Five lamps on a hand-held mains tester are read through this clear cover, which also closes the 5.6 mm light holes over the live lamps and must survive a 1 m fall of the 0.46 kg tester (4.5 J); 20,000 are needed a year. It lies in a recess with its floor at z = 0, its rim at 2 mm and corner guards up to 4 mm; the edge runs 0.15 mm outside a polygon with corners at x, y (radius) 0, 58.5 (85); ±39, 48.5 (14); ±31, -1 (90); ±37, -37 (42); ±27.5, -56.5 (4) mm. Blind pockets 9.3 mm long, 1.9 mm wide and 1.25 mm deep follow that edge at x = 0 and ±17 on both ends and y = -35, -15, 5 and 25 on both sides, and a 0.25 mm printed sheet, 2.4 mm inside the polygon, goes on top.

The cover has to be clear, take a knock and shut off live lamps, so it is polycarbonate, V0 grade, injection moulded in a polished tool.

It is a plate 1.8 mm thick. Its top lies 0.2 mm below the recess rim and 2.2 mm below the corner guards, so on flat ground the guards touch first. The top edge is rounded to 0.8 mm.

Fourteen tabs, 9 mm long, 1.6 mm wide and 1.1 mm high, drop into the pockets with 0.15 mm of play. They locate the cover, and the pockets take the adhesive at the rim, away from the lamps' light. All tabs point straight down, so the mould needs no slides.

The printed sheet gets a recess 0.25 mm deep, with 0.3 mm of room round it. The sheet then ends flush, with no raised edge for a thumb or a tool to lift, and 1.55 mm of plastic remains beneath it.

CAD program (build123d, mm):

```python
"""Face cover. The recess floor, z = 0 in the brief, is at z = 21 here."""

from build123d import *

DRAFT = 1
THROUGH = 150
FACE = [(0, 58.5, 85), (39, 48.5, 14), (31, -1, 90), (37, -37, 42), (27.5, -56.5, 4)]
RECESS_Z = 21
COVER_T, COVER_EDGE = 1.8, 1.6
TAB_L, TAB_H, TAB_XS, TAB_YS = 9, 1.1, (-17, 0, 17), range(-35, 26, 20)
LEGEND_T = 0.25
LEGEND_MARGIN = -2.4
LEGEND_Z = RECESS_Z + COVER_T - LEGEND_T


def rounded(corners):
    """A polygon; a third number rounds that corner."""
    with BuildSketch() as sketch:
        Polygon(*[c[:2] for c in corners], align=None)
        for x, y, radius in (c for c in corners if len(c) == 3):
            fillet(sketch.vertices().sort_by_distance((x, y, 0))[0], radius)
    return sketch.sketch


def symmetric(half):
    """Corners of the right side, top to bottom, and their mirror images, anticlockwise."""
    return half[::-1] + [(-x, y, r) for x, y, r in half if x]


def outline(margin):
    with BuildSketch() as sketch:
        add(rounded(symmetric(FACE)))
        if margin:
            offset(amount=margin)
    return sketch.sketch


def slab(margin, z0, z1, draft=DRAFT, edge=0):
    """The cover's outline, offset by the margin, at z0, narrowing toward z1, where its edge may be rounded."""
    with BuildPart() as part:
        extrude(outline(margin), abs(z1 - z0), taper=draft)
        if edge:
            fillet(part.faces().sort_by(Axis.Z)[-1].edges(), edge)
    return Pos(Z=z0) * Rot(Y=180 * (z1 < z0)) * part.part


def cover_tabs(play):
    """They locate the cover; their pockets take the adhesive, and stay blind to keep the live board shut in."""
    with BuildPart() as part:
        with BuildSketch(Plane.XY.offset(RECESS_Z)):
            with Locations([(x, 0) for x in TAB_XS]):
                Rectangle(TAB_L + 2 * play, THROUGH)
            with Locations([(0, y) for y in TAB_YS]):
                Rectangle(THROUGH, TAB_L + 2 * play)
            add(outline(play), mode=Mode.INTERSECT)
            add(outline(-COVER_EDGE - play), mode=Mode.SUBTRACT)
        extrude(amount=-TAB_H - play)
    return part.part


with BuildPart() as part:
    add(slab(0, RECESS_Z, RECESS_Z + COVER_T, edge=0.8))
    add(slab(LEGEND_MARGIN + 0.3, RECESS_Z + COVER_T, LEGEND_Z), mode=Mode.SUBTRACT)
    add(cover_tabs(0))

result = part.part
```
